Each robot hand has two of these gears, so 800 a year. They stand on the ends of two parallel shafts and pass the tool's rotation through an idler between them, at equal speed.

Heights start from the outer face of the shaft's 6001 ball bearing. The shaft is 12.01 mm in diameter and ends at 20 mm. Its 4 mm keyway runs from 2 to 18 mm. The gear must hold the bearing's inner ring and leave its outer ring free. Four screw heads, 8.5 mm wide and 5 mm high, stand round the shaft at a radius of 33 mm.

The idler has 34 teeth of module 1.5 at a 20° pressure angle, lies 51 mm from the shaft, and spans heights 5 to 23 mm. Peak torque is 14 N m at up to 2,900 rpm, in oil, with 0.15 mm of backlash.

Equal speed at 51 mm centres gives 34 teeth of module 1.5, with a 54 mm tip diameter. The teeth lie between heights 6 and 20 mm, clear above the screw heads and inside the width of the idler.

A 20 mm hub fills the first 6 mm and bears on the bearing's inner ring. The bore is 11.99 mm, a light press on the shaft, and the key carries the torque. Above the keyway the hub keeps about 2 mm of wall, and the toothed part far more.

The tooth force at peak is 14/0.0255 = 550 N. Over a 14 mm face this bends the teeth to about 70 MPa, which is low for case-hardened 16MnCr5.

The blank is turned with its hub, then hobbed, hardened and ground in the bore. Each gear of the pair gives half of the backlash, which leaves room for movement in hardening.

The model, in CadQuery:

```python
"""Train gear. Height 0, the outer face of the shaft's bearing, lies at z = 77; z runs away from the bearing."""

import math
import cadquery as cq

LEAD = 0.5
BACKLASH = 0.1  # of a spur mesh, in modules: it takes up the centres' scatter and what the teeth move in hardening
HUB_BORE = 11.99
KEYS = {4: (4, 2.5, 16), 5: (5, 3, 12), 6: (6, 3.5, 28), 8: (7, 4, 28)}  # DIN 6885 by width: height, depth in the shaft, length


def polar(r, angle, x=0, y=0):
    return x + r * math.cos(math.radians(angle)), y + r * math.sin(math.radians(angle))


def key_top(d, width):
    """From the axis to the floor of a hub's keyway."""
    return d / 2 + KEYS[width][0] - KEYS[width][1] + 0.3


WRIST_MODULE = 1.5
TRAIN_TEETH = 34


def flank(module, count, backlash, depth=2.25):
    """One side of a 20 degree involute tooth gap, as (radius, degrees from the gap's middle). Each gear of a pair gives half of the backlash."""
    pitch = module * count / 2
    base, root = pitch * math.cos(math.radians(20)), pitch - 1.25 * module

    def involute(r):
        angle = math.acos(min(base / r, 1))
        return math.tan(angle) - angle

    radii = [root + depth * module * k / 7 for k in range(8)]
    return [(r, math.degrees(math.pi / 2 / count + backlash / 4 / pitch + involute(r) - involute(pitch))) for r in radii]


def toothed(module, count, z0, z1):
    """A bar with spur teeth; one tooth points along x."""
    gap, pitch = flank(module, count, BACKLASH * module), 360 / count
    flanks = [[polar(r, (k + 0.5) * pitch + way * a) for r, a in gap[::way]] for k in range(count) for way in (-1, 1)]
    outline = cq.Workplane("XY", origin=(0, 0, z0))
    for this, following in zip(flanks, flanks[1:] + flanks[:1]):
        outline = outline.spline(this).lineTo(*following[0])
    return outline.wire().extrude(z1 - z0)


TRAIN_AT = (83, 97)
CARTRIDGE_END = 77

z0, z1 = TRAIN_AT
tip = WRIST_MODULE * (TRAIN_TEETH + 2) / 2
hub, bore = 20 / 2, HUB_BORE / 2

# The turned blank stands proud of the teeth; its chamfers let them slide into mesh
blank = (
    cq.Workplane("XZ")
    .polyline([
        (bore + LEAD, CARTRIDGE_END),
        (hub - LEAD, CARTRIDGE_END),
        (hub, CARTRIDGE_END + LEAD),
        (hub, z0),
        (tip - LEAD, z0),
        (tip + LEAD, z0 + 2 * LEAD),
        (tip + LEAD, z1 - 2 * LEAD),
        (tip - LEAD, z1),
        (bore + LEAD, z1),
        (bore, z1 - LEAD),
        (bore, CARTRIDGE_END + LEAD),
    ])
    .close()
    .revolve(360, (0, 0, 0), (0, 1, 0))
)

# Broached keyway
keyway = cq.Workplane("XY", origin=(0, 0, CARTRIDGE_END)).box(
    key_top(12, 4), 4, z1 - CARTRIDGE_END, centered=(False, True, False)
)

result = blank.intersect(toothed(WRIST_MODULE, TRAIN_TEETH, CARTRIDGE_END, z1)).cut(keyway)
```
